Six gearboxes in our floor-cleaning robot start with the same pinion, fixed for life on a brushed motor's knurled 2 mm shaft. Please design it.

Heights count from the inside of the gear case's floor. The shaft ends at 6.0 mm and the motor's boss stays below the floor. Two screw heads, 5 mm across and 2.1 mm high, stand 8.5 mm from the axis.

The pinion drives an acetal wheel of 40 teeth: module 0.5, pressure angle 20°, profile shift −0.3, teeth from 2.6 to 5.4 mm, centre distance 13.0 mm. The reduction is 3.33:1.

The worst case is a jammed roller, at 40 mN m; the fastest motor runs at 10,000 rpm. The case is closed and greased. We need 1,200,000 a year.

A reduction of 3.33 from 40 teeth leaves 12. So few teeth are undercut unless the profile is shifted by at least (17 − 12) / 17 = 0.29, so I shift by +0.3. That also cancels the wheel's −0.3 and keeps the centre distance at 13.0 mm. The teeth are 0.04 mm thinner than nominal, for backlash.

It is moulded in PA6, which runs better on acetal than acetal would. A jam puts 40 / 3 = 13 N on a tooth. Over the wheel's 2.8 mm, with a form factor of about 0.3, that is 13 / (2.8 × 0.5 × 0.3) = 31 MPa, which nylon stands for short peaks.

The pinion runs from 1.0 to 5.7 mm. It overlaps the wheel on both sides, stays under the shaft's end and gains length for its grip. The bore is 1.92 mm, so the knurl bites. A ring gate round the bore fills the teeth evenly.

CAD program (CadQuery, mm):

```python
"""Motor pinion."""

import math
import cadquery as cq

PRESSURE_ANGLE, SHIFT, BACKLASH = 20, 0.3, 0.08
FINE = 0.5
PINION = 12
NEAR, FAR = (0.6, 5.4), (5.9, 10.2)  # the two planes of teeth
MOTOR_SHAFT_R = 1


def polar(r, angle):
    return r * math.cos(math.radians(angle)), r * math.sin(math.radians(angle))


def teeth(module, count, shift, start):
    """Involute spur teeth, one of them on +x."""
    pressure, pitch = math.radians(PRESSURE_ANGLE), module * count / 2
    base, tip, root = pitch * math.cos(pressure), pitch + module * (shift + 0.9), pitch - module * (1.25 - shift)
    thick = module * (math.pi / 2 + 2 * shift * math.tan(pressure) - BACKLASH)
    middle = (base + tip) / 2

    def involute(a):
        return math.tan(a) - a

    def half(r):
        return math.degrees(thick / (2 * pitch) + involute(pressure) - involute(math.acos(min(base / r, 1))))

    outline = cq.Workplane("XY", origin=(0, 0, start)).moveTo(*polar(root, -half(base)))
    for k in range(count):
        a = 360 * k / count
        outline = (
            outline
            .lineTo(*polar(base, a - half(base)))
            .threePointArc(polar(middle, a - half(middle)), polar(tip, a - half(tip)))
            .lineTo(*polar(tip, a + half(tip)))
            .threePointArc(polar(middle, a + half(middle)), polar(base, a + half(base)))
            .lineTo(*polar(root, a + half(base)))
        )
        if k < count - 1:
            outline = outline.lineTo(*polar(root, a + 360 / count - half(base)))
    return outline.close()


start, end = NEAR[0] + 0.4, NEAR[1] + 0.3
pinion = teeth(FINE, PINION, SHIFT, start).extrude(end - start)
pinion = pinion.cut(cq.Workplane("XY").circle(MOTOR_SHAFT_R - 0.04).extrude(FAR[0]))

result = pinion
```
